The swivelling body of a drone's cargo hook carries the latch and hangs in two bearings.

Datum: swivel axis, z = 0 at the body's foot; latch parts work in the y-z plane.
- Bearings, 25 mm bore: lowest face at z = 98, M24x1.5 nut from z = 141.5. The fixed housing starts at z = 93.
- Latch and pawl, 12 mm thick, need room up to z = 36. Pins: latch 8 mm at (y, z) = (-13, 12), its stop 6 mm at (-27.9, 13.3), pawl 6 mm at (28, 18).
- A 5 mm spring presses on the pawl at y = 33.5, its upper end at z = 51.
- A 10 mm release rod comes down the axis, and needs guiding and grease.
- The load's link, 8 mm wire and 36 mm wide, hangs on the latch at y = 0 and leans 30 degrees each way. The latch's top is at z = 5 there, the link's at z = 15.
- Load 981 N, 2.5 g.

60 a year.

Body and spindle are one piece of 7075, turned from bar, so no joint between them carries the load. At 2.5 g the spindle's thread, bored to 12 mm, has about 270 mm² left for 2,450 N, or 9 MPa. The spindle works hardest at the lower bearing, when the link leans 30 degrees: a side pull of 1,225 N, 99 mm below the bearing's middle, is 121 N m on 1,450 mm³, or 84 MPa. 7075-T6 yields above 400 MPa.

The body is 76 mm across and 91 mm high, 2 mm below the housing. A slot 12.4 mm wide and 36 mm deep, milled from below, takes latch and pawl. Its cheeks hold all three pins at both ends, in holes reamed 0.03 mm under size.

The link's top needs room above the latch: a pocket across the slot, 46 x 10 mm and 16 mm deep. Its mouth is flared at 41 degrees so that the link can lean.

The rod runs in a 10 mm reamed bore, about 30 mm long above the slot, with a side port for grease. The wider bore above saves friction. A blind 5.5 mm hole seats the spring. Six 18 mm holes from the top, 48 mm deep, take out about 0.2 kg.

CAD program (build123d, mm):

```python
"""Hook block."""

import math
from collections import namedtuple
from functools import cache
from build123d import *

X, Y, Z = Vector(1, 0, 0), Vector(0, 1, 0), Vector(0, 0, 1)
PITCH = {3: 0.5, 4: 0.7, 5: 0.8, 6: 1, 8: 1.25, 10: 1.5, 12: 1.75}
PIN_PRESS = 0.03  # dowels stand in undersize holes
Bore = namedtuple("Bore", "at along d depth kind sink", defaults=["drill", 0])


def polar(r, angle):
    return r * math.cos(math.radians(angle)), r * math.sin(math.radians(angle))


def ring_of(r, count, start=0):
    return [polar(r, start + 360 * k / count) for k in range(count)]


SIDE_Z, DIAGONAL_Z = 1152, 1172
BEARING_W = 12
BEARING_Z = (0.5, 32)
SHAFT_SEAT = 25.01
SHAFT_THREAD = 24
LOWER_T = 3
TRAY_T = 3
PILLAR_H = 120
HOUSING_H = 78
LOWER_Z = (SIDE_Z + DIAGONAL_Z - HOUSING_H) / 2  # a height on the drone, which drops out of the block's own sizes
TRAY_Z = LOWER_Z - LOWER_T - PILLAR_H
HOOK_MOUNT_H = 50
HOOK_L = 153
HOOK_Z = TRAY_Z - TRAY_T - HOOK_MOUNT_H - HOOK_L  # foot of the housing
HOOK_SEAT, HOOK_SPAN = 5, BEARING_Z[1] - BEARING_Z[0]  # two 6005 bearings, 31.5 from lower face to lower face, lie against the housing's shoulder between them
BLOCK_D, BLOCK_H, PUSH_ROD_D = 76, 91, 10
BLOCK_Z = HOOK_Z - 2 - BLOCK_H
SPINDLE_SEAT = HOOK_Z + HOOK_SEAT - BLOCK_Z
SPINDLE_NUT = SPINDLE_SEAT + HOOK_SPAN + BEARING_W
SPINDLE_END = SPINDLE_NUT + 9
LATCH_SLOT = 12.4
LATCH_SLOT_TOP = 36
LATCH_PIVOT = (-13, 12)
LATCH_PIN = 8
STOP_PIN, LATCH_STOP_R, LATCH_STOP_ANGLE = 6, 15, 175
LATCH_STOP = tuple(p + q for p, q in zip(LATCH_PIVOT, polar(LATCH_STOP_R, LATCH_STOP_ANGLE)))
PAWL_PIVOT = (28, 18)
PAWL_PIN = 6
PAWL_BACK = 25
SPRING_Y = 33.5
SPRING_HOLE = 5.5
SPRING_L = 26
LINK_POCKET, LINK_POCKET_DEPTH, LINK_FLARE, LINK_FLARE_ANGLE = (46, 10), 16, 8, 41  # the flare lets the link lean 30 degrees each way
HOOK_BLOCK = ([(35, 0), (BLOCK_D / 2, 3), (BLOCK_D / 2, BLOCK_H - 1), (37, BLOCK_H), (15.5, BLOCK_H), (15.5, SPINDLE_SEAT), (SHAFT_SEAT / 2, SPINDLE_SEAT),
               (SHAFT_SEAT / 2, SPINDLE_NUT - 3.5), (SHAFT_THREAD / 2, SPINDLE_NUT - 3), (SHAFT_THREAD / 2, SPINDLE_END - 1), (11, SPINDLE_END)],
              [(0, 66), (6, 66), (6, SPINDLE_END)])
ROD_GUIDE = Bore((0, 0, 0), Z, PUSH_ROD_D, 68, "ream")
SPRING_SEAT = Bore((0, SPRING_Y, LATCH_SLOT_TOP), Z, SPRING_HOLE, PAWL_BACK + SPRING_L - LATCH_SLOT_TOP, "flat")
BLOCK_PINS = [Bore((BLOCK_D / 2, *at), -X, d - PIN_PRESS, BLOCK_D, "ream") for at, d in ((LATCH_PIVOT, LATCH_PIN), (LATCH_STOP, STOP_PIN), (PAWL_PIVOT, PAWL_PIN))]
BLOCK_HOLLOWS = [Bore((x, y, BLOCK_H), -Z, 18, 48, "flat") for x, y in ring_of(25.5, 6)]
GREASE_PORT = Bore((0, -BLOCK_D / 2, 56), Y, 6, 12, "tap")  # a screw shuts it
GREASE_WAY = GREASE_PORT._replace(d=4, depth=BLOCK_D / 2, kind="drill")


def half_section(outside, inside=()):
    """The section of a turned piece from its two profiles, each running toward +z; (r, z, radius) ends a convex arc."""
    back = list(inside)[::-1] or [(0, outside[-1][1]), (0, outside[0][1])]
    if back[-1][0] == 0:
        back.append((0, outside[0][1]))
    elif back[0][0] == 0:
        back.insert(0, (0, outside[-1][1]))
    points = [*outside, *back, outside[0][:2]]
    with BuildSketch(Plane.XZ) as section:
        with BuildLine():
            for a, b in zip(points, points[1:]):
                if len(b) == 3:
                    RadiusArc(a[:2], b[:2], -b[2])
                elif a[:2] != b:
                    Line(a[:2], b)
        make_face()
    return section.sketch


def drill_depth(hole):
    return hole.depth + 3 * PITCH[hole.d] if hole.kind == "tap" else hole.depth


def bores(holes):
    """What the holes take away. A blind thread has three pitches of core hole under it."""
    solids = []
    for hole in holes:
        plane = Plane(origin=Vector(hole.at) - Vector(hole.along), z_dir=hole.along)
        solids.append(Solid.make_cylinder(hole.d / 2, hole.depth + 1, plane))
        if hole.kind == "tap":
            solids[-1] += Solid.make_cylinder((hole.d - PITCH[hole.d]) / 2, drill_depth(hole) + 1, plane)
        if hole.sink:
            solids[-1] += Solid.make_cone(hole.sink / 2 + 1, 0, hole.sink / 2 + 1, plane)
    return solids


def link_pocket():
    with BuildSketch() as pocket:
        SlotOverall(*LINK_POCKET)
    return pocket.sketch


@cache
def make_hook_block():
    with BuildPart() as block:
        revolve(half_section(*HOOK_BLOCK), Axis.Z)
        Box(LATCH_SLOT, 2 * BLOCK_D, 2 * LATCH_SLOT_TOP, mode=Mode.SUBTRACT)
        extrude(link_pocket(), LINK_POCKET_DEPTH, dir=Z, mode=Mode.SUBTRACT)
        extrude(Pos(0, 0, LINK_FLARE) * link_pocket(), LINK_FLARE, dir=-Z, taper=-LINK_FLARE_ANGLE, mode=Mode.SUBTRACT)
        add(bores([ROD_GUIDE, SPRING_SEAT, GREASE_PORT, GREASE_WAY, *BLOCK_PINS, *BLOCK_HOLLOWS]), mode=Mode.SUBTRACT)
    return block.part


result = make_hook_block()
```
